- Supports a 12.7 mm plastic countertop beside its sink cut-outs, and holds it down.
- Neighbours at the ends: two side rails with inner faces 849.2 mm apart. An M5 screw projects 10 mm from each, 12.7 mm below the countertop.
- The countertop has 9 mm deep pilots for 3.9 x 16 mm screws, driven from below, at 299.6 and 549.6 mm from the left end.
- Room: 28 mm front to back, between sink clips and faucet nuts.
- Load: 500 N downwards anywhere along it, taken by this piece alone.
- Damp air under a sink.
- 1,000 a year, two per sink.

A bar that spans 849 mm should use nearly all of the 28 mm of room. I use a 25.4 mm square extrusion in 6063-T6 with 2 mm walls, anodised.

The worst section is at a countertop screw, where a 9 mm access hole opens the underside. There 500 N gives 500 x 299.6 x 549.6/849.2 = 97 N·m and about 97 MPa, against a yield of about 170. Sag at mid-span is 5.3 mm if the countertop gives no help.

The access hole lets the screw's head seat 8 mm below the countertop, so a 16 mm screw bites 8 mm and stays inside its 9 mm pilot. The 5.5 mm clearance hole lets the plastic grow sideways.

Both ends have the central port tapped M5, 14 mm deep. The groove on top holds nothing here.

The model, in CadQuery:

```python
"""Top crossbar."""

import cadquery as cq

BAR, BAR_R, WALL = 25.4, 1, 2
GROOVE, GROOVE_DEPTH = 6.6, 6  # panel groove
PORT, SLIT, TAP, TAP_DEPTH = 4.2, 2.1, 5, 14  # screw port for M5
ACCESS, CLEAR = 9, 5.5
HALF = BAR / 2
SEAT = HALF - GROOVE_DEPTH - WALL
WIDTH = 900
IN_X = WIDTH / 2 - BAR
TOP_SCREWS = (-375, -125, 125, 375)
TOP_SEATS = [IN_X + x for x in TOP_SCREWS[1:3]]
LENGTH = 2 * IN_X


def square_rod(size, radius):
    return cq.Workplane().rect(size, size).extrude(LENGTH).edges("|Z").fillet(radius)


def profile():
    boss_r = PORT / 2 + WALL
    tube = square_rod(BAR, BAR_R).cut(square_rod(BAR - 2 * WALL, 0.5))
    groove_walls = (
        cq.Workplane(origin=(0, SEAT, 0))
        .rect(GROOVE + 2 * WALL, HALF - SEAT, centered=(True, False))
        .extrude(LENGTH)
    )
    boss = (
        cq.Workplane()
        .moveTo(-boss_r, SEAT)
        .lineTo(-boss_r, 0)
        .threePointArc((0, -boss_r), (boss_r, 0))
        .lineTo(boss_r, SEAT)
        .close()
        .extrude(LENGTH)
    )
    groove = (
        cq.Workplane(origin=(0, HALF, 0))
        .rect(GROOVE, 2 * GROOVE_DEPTH)
        .extrude(LENGTH)
    )
    port = cq.Workplane().circle(PORT / 2).extrude(LENGTH)
    slit = cq.Workplane().rect(SLIT, HALF, centered=(True, False)).extrude(LENGTH)
    return tube.union(groove_walls).union(boss).cut(groove).cut(port).cut(slit)


result = (
    profile()
    # A screw's head bears under the groove's floor.
    .copyWorkplane(cq.Workplane("XZ", origin=(0, -HALF, 0)))
    .pushPoints([(0, z) for z in TOP_SEATS])
    .cboreHole(CLEAR, ACCESS, HALF + SEAT, BAR)
    .copyWorkplane(cq.Workplane("XY"))
    .circle(TAP / 2)
    .cutBlind(TAP_DEPTH)
    .copyWorkplane(cq.Workplane("XY", origin=(0, 0, LENGTH)))
    .circle(TAP / 2)
    .cutBlind(-TAP_DEPTH)
)
```
